- Upper of two decks in a small indoor robot car. It carries about 0.5 kg of boards, battery, camera and solar panel.
- Positions are x,y in mm from the midpoint between the wheels; the nose points to −y.
- Below: M3 pillars at (±42,−94), (±40.5,0), (±41.5,97). Two upright tabs, 10 × 3 and 2.75 high, at (±17.5,−101.5).
- Above, all M3: panel posts (±34.5,−30/40); camera bracket (±18.5,−91/−70); controller (−33,18.1), (−33,−9.6), (20.5,22), (20.5,−23); small boards (±31,−53.5/−37.5); battery box (±22,67.5).
- The bracket stands 1.5 above the deck. Two screws with heads 5.6 across and 2.4 high enter it from below at (±26.5,−80.5).
- Cables pass near (0,−50), with a plug 12.7 × 2.54, and near (0,35), as four two-wire motor leads.
- Wheels' inner faces: x = ±57. Car length limit: 240.
- 3,000 a year.

Everything bolts to one flat face, so this is a plate: 3 mm acrylic, laser-cut in one pass without a tool. It also insulates the boards.

With all 5 N midway between pillar rows 97 mm apart, the moment is 121 N mm. Even across the rear cable slot and the post holes beside it, where about 61 mm of width remains, that gives 121 / 91 = 1.3 MPa.

The outline is 206.5 mm long and at most 106 mm wide, which leaves 4 mm to each wheel. M3 holes are 3.4 mm, so that many fixings line up together. The tab slots are 10.25 × 3.25 mm.

The bracket's screw heads reach 0.9 mm below the deck's top. Two 7 mm holes give them room and let the driver through. A 16 mm round hole passes the front plug, and a 28 × 12 mm slot takes the motor leads side by side. Two more 7 mm holes lie at (±41,−68).

The part in build123d (millimetres):

```python
"""Upper deck."""

from build123d import *

SHEET = 3  # extruded acrylic to ISO 7823-2, 2.85 to 3.15 thick
M3_CLEAR = 3.4
SLOT_PLAY = 0.25
TAB = 10
WHEELBASE = 136
DECK_SIDE = [(43, -105, 6), (53, -68, 8), (53, -54, 8), (45.5, -35, 8), (45.5, 38, 8), (53, 58, 8), (53, 70, 8),
             (45, 101.5, 4), (38, 101.5, 3), (34, 94, 3)]  # x, y and corner radius, from nose to tail
STANDOFFS = [(side * x, y) for x, y in ((42, -94), (40.5, 0), (41.5, 97)) for side in (-1, 1)]
SIGHT_HOLE, SIGHT_X = 7, 41
FRONT_CABLE_HOLE, FRONT_CABLE_Y = 16, -50
REAR_CABLE_SLOT, REAR_CABLE_Y = (28, 12), 35
CHEEK_X = 25
CAMERA_Y = -80.5
CAMERA_BASE_SCREWS = [(x, CAMERA_Y + y) for x in (-18.5, 18.5) for y in (-10.5, 10.5)]
POST_PITCH = (69, 70)
PANEL_Y = 5
POSTS = [(a * POST_PITCH[0] / 2, PANEL_Y + b * POST_PITCH[1] / 2) for a in (-1, 1) for b in (-1, 1)]
SENSOR_PLATE_Y = -100
SENSOR_TAB_PITCH = 35
MODULE_X = 37
MODULE_Y = -45.5
MODULE_HOLES = [(6, -8), (6, 8)]
CONTROLLER_HOLES = [(-33, 18.1), (-33, -9.6), (20.5, 22), (20.5, -23)]
BATTERY_Y = 67.5
BATTERY_SCREW_PITCH = 44


def cut_holes(points, d):
    with Locations(*points):
        Circle(d / 2, mode=Mode.SUBTRACT)


def cut_slots(points, length, upright=False):
    with Locations(*points):
        Rectangle(length + SLOT_PLAY, SHEET + SLOT_PLAY, rotation=90 * upright, mode=Mode.SUBTRACT)


def deck_outline():
    corners = DECK_SIDE + [(-x, y, r) for x, y, r in reversed(DECK_SIDE)]
    with BuildSketch() as outline:
        Polygon(*[(x, y) for x, y, _ in corners], align=None)
        for x, y, r in corners:
            fillet(outline.vertices().sort_by_distance((x, y, 0))[0], r)
        cut_holes(STANDOFFS, M3_CLEAR)
        cut_slots([(way * SENSOR_TAB_PITCH / 2, SENSOR_PLATE_Y - SHEET / 2) for way in (-1, 1)], TAB)
    return outline.sketch


MODULE_SCREWS = [(side * (MODULE_X - x), MODULE_Y + y) for side in (-1, 1) for x, y in MODULE_HOLES]
BATTERY_SCREWS = [(way * BATTERY_SCREW_PITCH / 2, BATTERY_Y) for way in (-1, 1)]

with BuildPart() as deck:
    with BuildSketch():
        add(deck_outline())
        cut_holes(POSTS + CONTROLLER_HOLES + CAMERA_BASE_SCREWS + MODULE_SCREWS + BATTERY_SCREWS, M3_CLEAR)
        cut_holes([(side * SIGHT_X, -WHEELBASE / 2) for side in (-1, 1)], SIGHT_HOLE)
        cut_holes([(side * (CHEEK_X + SHEET / 2), CAMERA_Y) for side in (-1, 1)], SIGHT_HOLE)  # room for the cheek screws
        cut_holes([(0, FRONT_CABLE_Y)], FRONT_CABLE_HOLE)
        with Locations((0, REAR_CABLE_Y)):
            SlotOverall(*REAR_CABLE_SLOT, mode=Mode.SUBTRACT)
    extrude(amount=SHEET)

result = deck.part
```
